The robot's smallest drive needs its motor shaft. A cable tube, 5 mm outside, runs through the middle and doesn't turn with it. z = 0 is the back face of the reducer's flange, z toward the reducer. A bush on the tube's rear end, 8.9 across, reaches forward to z = -50.8 and doesn't turn with the shaft either. From rear to front the shaft carries:

- encoder disc, bore 8.04, z = -50.4 to -46.8, held by a set screw
- brake disc, 7.4 square hole, -41.4 to -37.8, which must float
- bearing 8 x 16 x 5, -34.8 to -29.8, sliding in its housing
- magnet rotor, bore 10.04, -26.5 to -14.5
- bearing 8 x 16 x 5, -9 to -4, which locates the shaft
- loose spacer, -4 to 1
- wave generator, bore 8.04 with a flat 3.62 from the axis, 1 to 7.5
- nut M8 x 0.5, 5 long: 3 of thread, 7.5 to 10.5, then a lip seal that runs on the cable tube

Peak torque 0.24 N m, speed 5,670 rpm, thrust about 30 N. One per robot, 1,000 a year.

Bearings of 8 mm bore and a 5 mm tube leave little steel. I drill the shaft 5.5 right through, 0.25 clear of the tube on each side. C45, turned, with ground bearing seats, does the rest.

The diameters step down both ways from a 12 mm collar, which the magnet rotor butts against on its 10 mm seat. Shoulders of 10 stop both bearings, on seats of 8.004. The nut pulls generator, spacer and front bearing against the front one, so thrust goes through metal.

At the rear four flats make a square of 7.2. The brake disc floats on it with 0.2 of play, and the encoder's set screw finds a flat too. In front one flat, 0.4 deep, drives the generator.

Under the flats the wall is 0.85 mm. Taken as a 7.2 x 5.5 tube, the shaft sees 240 x 3.6 / 174 = 5 MPa at peak torque, so that is enough. The length is 60.9, from 0.3 in front of the tube's bush to 0.1 behind the nut's seal.

The model, in build123d:

```python
"""J6 rotor shaft."""

import math
from collections import namedtuple
from build123d import *

def polar(radius, degrees, centre=(0, 0)):
    return centre[0] + radius * math.cos(math.radians(degrees)), centre[1] + radius * math.sin(math.radians(degrees))


def arcs_round(circles):
    """Start, middle and end of each arc of a line drawn taut, anticlockwise, round circles (u, v, radius); a negative radius is a hollow."""
    leaving = [math.degrees(math.atan2(v2 - v1, u2 - u1) - math.acos((r1 - r2) / math.hypot(u2 - u1, v2 - v1)))
               for (u1, v1, r1), (u2, v2, r2) in zip(circles, [*circles[1:], circles[0]])]
    arcs = []
    for (u, v, r), start, end in zip(circles, [leaving[-1], *leaving], leaving):
        sweep = (end - start) % 360 if r > 0 else -((start - end) % 360)
        arcs.append([polar(r, start + sweep * share, (u, v)) for share in (0, 0.5, 1)])
    return arcs


def outline(circles):
    """The face inside that line."""
    arcs = arcs_round(circles)
    with BuildSketch(mode=Mode.PRIVATE) as sketch:
        with BuildLine():
            for arc, following in zip(arcs, [*arcs[1:], arcs[0]]):
                ThreePointArc(*arc)
                Line(arc[2], following[0])
        make_face()
    return sketch.face()


def box_round(u0, u1, v0, v1, r):
    return [(u0 + r, v0 + r, r), (u1 - r, v0 + r, r), (u1 - r, v1 - r, r), (u0 + r, v1 - r, r)]


def turn_by(degrees, spots, centre=(0, 0)):
    """Spots or circles turned about the origin, which then moves to centre."""
    return [(*polar(v, degrees + 90, polar(u, degrees, centre)), *radius) for u, v, *radius in spots]


Cut = namedtuple("Cut", "name kind side level spots d depth fine", defaults=[0])  # fine: the pitch of a fine thread
Round = namedtuple("Round", "start outside inside", defaults=[()])  # steps (diameter, up to z) of a turned piece
PITCH = {2: 0.4, 2.5: 0.45, 3: 0.5, 4: 0.7, 5: 0.8, 6: 1, 8: 1.25, 10: 1.5}
LEAD_IN = 0.5
EDGE = 0.3
TAP_RUNOUT = 2.5
DRILL_POINT = 140


def point(side, level, spot=(0, 0)):
    u, v = spot
    return Vector(*{"X": (level, u, v), "Y": (u, level, v), "Z": (u, v, level)}[side[1]])


def sign(side):
    return int(side[0] + "1")


def on(side, level, spot=(0, 0)):
    """A place on that side with z pointing out of it, and x along the spot's first coordinate."""
    return Plane(point(side, level, spot), point(side, 0, (1, 0)), point(side, sign(side))).location


def drilled(d, depth):
    return [(d / 2, -depth), (0, -depth - d / 2 / math.tan(math.radians(DRILL_POINT / 2)))]


def pitch_of(c):
    return c.fine or PITCH.get(c.d, 0)


def tool_of(c):
    """What one cut takes away."""
    r, core = c.d / 2, c.d - pitch_of(c)
    with BuildPart() as tool:
        if c.kind in ("face", "pocket"):
            plane = Plane(point(c.side, c.level), point(c.side, 0, (1, 0)), point(c.side, -1 if "Y" in c.side else 1))
            extrude(plane * outline(c.spots), amount=c.depth, dir=point(c.side, -sign(c.side)))
        else:
            section = {
                "drill": [(r, 0), *drilled(c.d, c.depth)],
                "ream": [(r, 0), (r, -c.depth), (r - 0.1, -c.depth), *drilled(c.d - 0.2, c.depth + 0.6)],
                "tap": [(r, 0), (r, -c.depth), (core / 2, -c.depth), *drilled(core, c.depth + TAP_RUNOUT * (c.d - core))],
                "seat": [(r + LEAD_IN, 0), (r, -LEAD_IN), (r, -c.depth), (0, -c.depth)],
                "sink": [(r, 0), (0, -r)],
            }.get(c.kind, [(r, 0), (r, -c.depth), (0, -c.depth)])  # "bore" and "spot" have a flat floor
            with BuildSketch(Plane.XZ):
                Polygon(*section[::-1], (0, 0), align=None)
            revolve(axis=Axis.Z)
    return [tool.solid()] if c.kind in ("face", "pocket") else [on(c.side, c.level, s) * tool.solid() for s in c.spots]


def cut(*cuts):
    add([tool for c in cuts for tool in tool_of(c)], mode=Mode.SUBTRACT)


def contour(start, steps, way):
    """Points (radius, z) along the outside (way 1) or the bore (way -1) of a turned piece, every proud edge chamfered."""
    points, radii = [], [None, *(d / 2 for d, _ in steps), None]
    for k, (z0, z1) in enumerate(zip([start, *(z for _, z in steps)], (z for _, z in steps))):
        before, r, after = radii[k:k + 3]
        points += [(r - way * EDGE, z0), (r, z0 + EDGE)] if before is None or (r - before) * way > 2 * EDGE else [(r, z0)]
        points += [(r, z1 - EDGE), (r - way * EDGE, z1)] if after is None or (r - after) * way > 2 * EDGE else [(r, z1)]
    return points


def half_section(shape):
    inside = contour(shape.start, shape.inside, -1) if shape.inside else [(0, shape.start), (0, shape.outside[-1][1])]
    with BuildSketch(Plane.XZ, mode=Mode.PRIVATE) as sketch:
        Polygon(*contour(shape.start, shape.outside, 1), *inside[::-1], align=None)
    return sketch.sketch.face()


Reducer = namedtuple("Reducer", "size ratio outside flange body length hub cam cam_start cam_end pilot bore ring_pcd ring_m ring_n hub_pcd hub_m hub_n dowel grams")
REDUCER = dict(
    J1=Reducer(25, 50, 110, 17, 94, 36, 85, 61, 2, 14, 90, 0, 102, 4, 12, 77, 4, 12, 4, 2300),
    J2=Reducer(25, 100, 107, 10, 86, 36, 66, 61, 1, 13, 67, 0, 96, 5, 10, 42, 6, 8, 4, 1500),
    J3=Reducer(20, 100, 70, 11, 60, 30, 45, 48, 1, 11, 54, 16, 63, 3, 12, 34, 5, 6, 4, 650),
    J4=Reducer(17, 80, 66, 16, 52, 27, 38, 41, 1, 7.5, 46, 16, 59, 3, 10, 29, 4, 6, 4, 500),
    J5=Reducer(17, 100, 64, 6.5, 48, 21, 36, 41, 5.5, 10.5, 18, 0, 58, 3, 8, 27, 4, 6, 3, 340),
    J6=Reducer(14, 50, 55, 10, 43, 24, 31, 33, 1, 7.5, 38, 5, 49, 3, 8, 25, 3, 6, 3, 330))
BEARING = {"6808": (40, 52, 7), "6704": (20, 27, 4), "6803": (17, 26, 5), "6800": (10, 19, 5), "688": (8, 16, 5)}  # bore, outside, width
SHAFT_FIT = 0.004
Nose = namedtuple("Nose", "bearing front sleeve retainer pcd screw screw_l pitch nut nut_t")  # front: the z of the bearing's front face
NOSE = dict(
    J2=Nose("6803", -5, 20, 44, 35, 3, 10, 1, 28, 5),
    J3=Nose("6800", -2.9, 12, 36, 27, 3, 8, 0.75, 18, 4),
    J4=Nose("6704", -5, 22, 40, 34, 2, 10, 0.75, 27, 3.5),
    J6=Nose("688", -4, 10, 28, 21.5, 2, 10, 0.5, 14, 3))
Cartridge = namedtuple("Cartridge", "watts stator stack end_turns ledge rotor can flange bearing floor bore square brake screw lead block grams")
CARTRIDGE = dict(
    J2=Cartridge(400, 76, 20, 4, 1.5, 47, 82, 8, NOSE["J2"].bearing, -11, 0, 15, 60, 3, 1.5, (14, 10), 1050),
    J4=Cartridge(80, 46, 16, 3, 1, 29, 51, 7, NOSE["J4"].bearing, -10, 17, 19, 38, 2, 1, (11, 8), 240),
    J6=Cartridge(50, 32, 12, 3, 0.5, 20, 37, 19, NOSE["J6"].bearing, -10, 5.5, 7.2, 26, 2, 1, (9, 8), 100))
COIL_GAP = 1.5
CAP_T = 6
WAVE_SPRING_H = 1.2
BRAKE_T = 9
ENCODER_T = 6
SHAFT_FLAT = 0.4


def shaft_d(joint):
    return BEARING[NOSE[joint].bearing][0]


def shaft_shoulder(joint):
    return NOSE[joint].front - BEARING[NOSE[joint].bearing][2]


def stator_front(k):
    return k.floor - COIL_GAP - k.end_turns


def cap_front(k):
    return stator_front(k) - k.stack - k.end_turns - COIL_GAP


def encoder_back(k):
    return cap_front(k) - CAP_T - BRAKE_T - ENCODER_T


def turned(shape, *cuts):
    with BuildPart() as piece:
        revolve(half_section(shape), Axis.Z)
        if cuts:
            cut(*cuts)
    return piece.part


def flat_on(d, z0, z1):
    """A driving flat on the +x side of a shaft."""
    return Cut("DRIVING FLAT", "pocket", "+X", d / 2 + 0.2, box_round(-9, 9, z0, z1, 3.2), 0, SHAFT_FLAT + 0.2)


def nose_thread(joint):
    """Diameter, pitch and ends of the thread for the shaft nut."""
    n, cam_end = NOSE[joint], REDUCER[joint].cam_end
    return shaft_d(joint), n.pitch, cam_end - 0.5, cam_end + n.nut_t - 0.1


def nose_steps(joint):
    d, pitch, start, end = nose_thread(joint)
    return [(d + SHAFT_FIT, start - 2 * pitch), (d, end)]


def flats_round(name, side, level, across, depth, count):
    return [Cut(name, "pocket", side, level, turn_by(360 * k / count, box_round(across / 2, across / 2 + 10, -11, 11, 4.2)), 0, depth) for k in range(count)]


def rotor_shaft_of(joint):  # hollow only where cables pass
    k, d = CARTRIDGE[joint], shaft_d(joint)
    start, end = encoder_back(k) + 1.5, nose_thread(joint)[3]
    steps = [(d + SHAFT_FIT, cap_front(k) + WAVE_SPRING_H), (d + 2, stator_front(k)), (d + 4, k.floor - 1), (d + 2, shaft_shoulder(joint)), *nose_steps(joint)]
    return (Round(start, steps, [(k.bore, end)] if k.bore else []), flat_on(d, 0.5, end + 4),
            *flats_round("SQUARE FOR THE BRAKE", "-Z", start, k.square, cap_front(k) - CAP_T - start, 4))


result = turned(*rotor_shaft_of('J6'))
```
